We need a front end for the landing skids of a model helicopter that flies at about 650 g. Each skid is a straight carbon tube, 5 mm outside, lying level with its axis 4 mm above the ground. The tube must not touch the ground itself.

The part goes on the tube's front end. Behind that end, about 50 mm of tube is bare before the first clamp; ahead of it there is free space. The machine often lands with some forward speed on short grass and must slide, not dig in. In a bad landing the whole weight, 6.5 N, comes down on one tip, with a shock. The cut end of the tube is sharp and splinters if it is knocked. Two go on each machine, so 2,000 a year.

Shock, grass and a brittle tube end all point to rubber, pressed in a two-part mould with a core from each end.

The outside is 8 mm, so the tip rests on the ground when the tube's axis is 4 mm up. A socket 5 mm in diameter and 9 mm deep covers the cut end with a 1.5 mm wall and gives enough length for glue.

Ahead of the tube the tip curves upward through 26° on a 36 mm radius. Its axis rises 3.6 mm over about 16 mm, so the front rides over grass. Apart from a blind pocket 4 mm in diameter in the front face, that part is solid, so the rubber takes the shock before the tube does.

The model, in CadQuery:

```python
"""Skid tip. The socket opens toward -x; the tip curls up toward +y."""

from math import cos, radians, sin
import cadquery as cq

SKID_D = 5
SKID_END_D = 8
TIP_SOCKET = 9


def polar(r, angle):
    return cq.Vector(r * cos(radians(angle)), r * sin(radians(angle)), 0)


TIP_BEND_R, TIP_BEND, TIP_HOLLOW, TIP_HOLLOW_D = 36, 26, 2.5, 4
TIP_END = cq.Vector(0, TIP_BEND_R, 0) + polar(TIP_BEND_R, TIP_BEND - 90)

bend = (
    cq.Workplane("YZ")
    .circle(SKID_END_D / 2)
    .revolve(TIP_BEND, (TIP_BEND_R, 0, 0), (TIP_BEND_R, 1, 0))
)
socket = (
    cq.Workplane("YZ")
    .circle(SKID_END_D / 2)
    .extrude(-TIP_SOCKET)
)
bore = cq.Workplane("YZ").circle(SKID_D / 2).extrude(-TIP_SOCKET)
hollow = (
    cq.Workplane("YZ", origin=(TIP_END.x - TIP_HOLLOW, TIP_END.y, 0))
    .circle(TIP_HOLLOW_D / 2)
    .extrude(2 * TIP_HOLLOW)
)

result = bend.union(socket).cut(bore).cut(hollow)
```
